- Where a servo's lead leaves its case, something has to close the opening, hold the lead and keep the edge of the wall from cutting it.
- Lead: flat, three cores of 1.1 mm side by side, 3.3 × 1.1 mm overall.
- Datum: outer face of the end wall, centred on the opening.
- Opening: 5.0 mm wide and 2.5 mm high, through a wall 1.1 mm thick. The seam between two case parts runs through its middle, so the part is laid in before the case closes.
- Inside, two ribs stand 6.7 mm apart, centred on the opening.
- A tug on the lead, in either direction, must not pull the part out of the wall.
- There is gear grease inside the case and dust outside.
- 200,000 a year.

The seam can do the clamping, so this is one soft piece with no fastener. NBR is moulded to shape, stands grease, and strips out of the mould over its own steps.

- The neck is 5.0 × 2.8 mm in an opening 2.5 mm high. Above and below the lead there is 2.8 − 1.1 = 1.7 mm of rubber; closing the case takes 0.3 mm of it, or 18 %, and that squeeze grips the lead.
- The neck is 1.2 mm long for a 1.1 mm wall.
- Inside, a flange of 6.4 × 4.2 × 1 mm overlaps the opening all round and stops a pull outward. It fits between the ribs with 0.15 mm a side.
- Outside, a block of 5.6 × 3.2 × 1.6 mm covers the opening's edge and stops a push inward. Its end face has a shallow recess.
- The slot is the lead's own size, 3.3 × 1.1 mm. How hard a pull it holds is to be tested.

The model, in CadQuery:

```python
"""Cable collar. Along z from the case's outer face."""

import cadquery as cq

WALL = 1.1
PLAY = 0.1
COLLAR_W, COLLAR_H, COLLAR_L = 5.6, 3.2, 1.6
COLLAR_RIM, COLLAR_RECESS = 0.5, 0.4
NECK_W = 5
NECK_H = 2.8
COLLAR_FLANGE_W, COLLAR_FLANGE_H, COLLAR_FLANGE_T = 6.4, 4.2, 1
LEAD_D = 1.1

collar = (
    cq.Workplane("XY")
    .rect(COLLAR_W, COLLAR_H)
    .extrude(COLLAR_L)
    .faces("<Z")
    .workplane()
    .rect(NECK_W, NECK_H)
    .extrude(WALL + PLAY)
    .faces("<Z")
    .workplane()
    .rect(COLLAR_FLANGE_W, COLLAR_FLANGE_H)
    .extrude(COLLAR_FLANGE_T)
    .faces(">Z")
    .workplane()
    .rect(COLLAR_W - 2 * COLLAR_RIM, COLLAR_H - 2 * COLLAR_RIM)
    .cutBlind(-COLLAR_RECESS)
    .faces(">Z")
    .workplane()
    .slot2D(3 * LEAD_D, LEAD_D)
    .cutThruAll()
)

result = collar
```
